- Fills a sheet-steel cable clamp on a robot arm and grips three lines without chafing them.
- Clamp: 37 mm wide and 35 mm high inside, 20 mm long, screwed down over the liner.
- Lines, from the clamp's middle: two of 15 mm at (±8, 7), one of 13 mm at (0, −8).
- The lines bend and pull as the arm's joints swing; they must not slip or rub.
- They carry plugs, so they can't be threaded through from an end.
- Oil mist, chips, 5 to 45 °C.
- Four per robot, 12,000 a year.

Grip has to come from the clamp closing, so the block is moulded 1.2 mm larger than the clamp each way: 38.2 × 36.2 mm. Screwing the clamp down squeezes it onto the lines. NBR stands the oil mist, and at 12,000 a year a compression mould is worth having.

The three holes have the lines' own diameters, 15, 15 and 13 mm. Each leaves about 3.6 mm of rubber to the nearest side, so the squeeze is even.

The two larger holes come within 1 mm of each other, and so thin a web would tear. A fourth opening, 13 mm across and just above the middle, removes it and joins the three holes. A knife cut from the outside to each hole lets the lines in sideways.

The liner is 20 mm long, like the clamp. Its sides have half a degree of draft to leave the mould, and the smaller end is still larger than the clamp.

CAD program (FreeCAD, mm):

```python
"""Clamp liner."""

import math
import FreeCAD as App
import Part
from FreeCAD import Vector

RUBBER_GRIP = 1.2
CLAMP_WIDTH = 20
CLAMP_INSIDE = 37
CLAMP_HEIGHT = 35
BUNDLE = [(15, 8, 7), (15, -8, 7), (13, 0, -8)]  # power, signals, air: diameter and place


def outline(size, r, z):
    """A centred rectangle with rounded corners, as a wire at height z."""
    x, y = size[0] / 2, size[1] / 2
    up = Vector(0, 0, 1)
    return Part.Wire([
        Part.makeLine(Vector(x - r, y, z), Vector(r - x, y, z)),
        Part.makeCircle(r, Vector(r - x, y - r, z), up, 90, 180),
        Part.makeLine(Vector(-x, y - r, z), Vector(-x, r - y, z)),
        Part.makeCircle(r, Vector(r - x, r - y, z), up, 180, 270),
        Part.makeLine(Vector(r - x, -y, z), Vector(x - r, -y, z)),
        Part.makeCircle(r, Vector(x - r, r - y, z), up, 270, 360),
        Part.makeLine(Vector(x, r - y, z), Vector(x, y - r, z)),
        Part.makeCircle(r, Vector(x - r, y - r, z), up, 0, 90),
    ])


def rod(d, x, y):
    return Part.makeCylinder(d / 2, CLAMP_WIDTH, Vector(x, y, 0))


def liner_body(draft=0.5, r=4):
    width, height = CLAMP_INSIDE + RUBBER_GRIP, CLAMP_HEIGHT + RUBBER_GRIP
    by = CLAMP_WIDTH * math.tan(math.radians(draft))
    start = outline((width, height), r, 0)
    end = outline((width - 2 * by, height - 2 * by), r - by, CLAMP_WIDTH)
    return Part.makeLoft([start, end], True, True)


liner = liner_body().cut([rod(d, x, y) for d, x, y in [*BUNDLE, (13, 0, 2)]])

result = liner.removeSplitter()
Part.show(result)
```
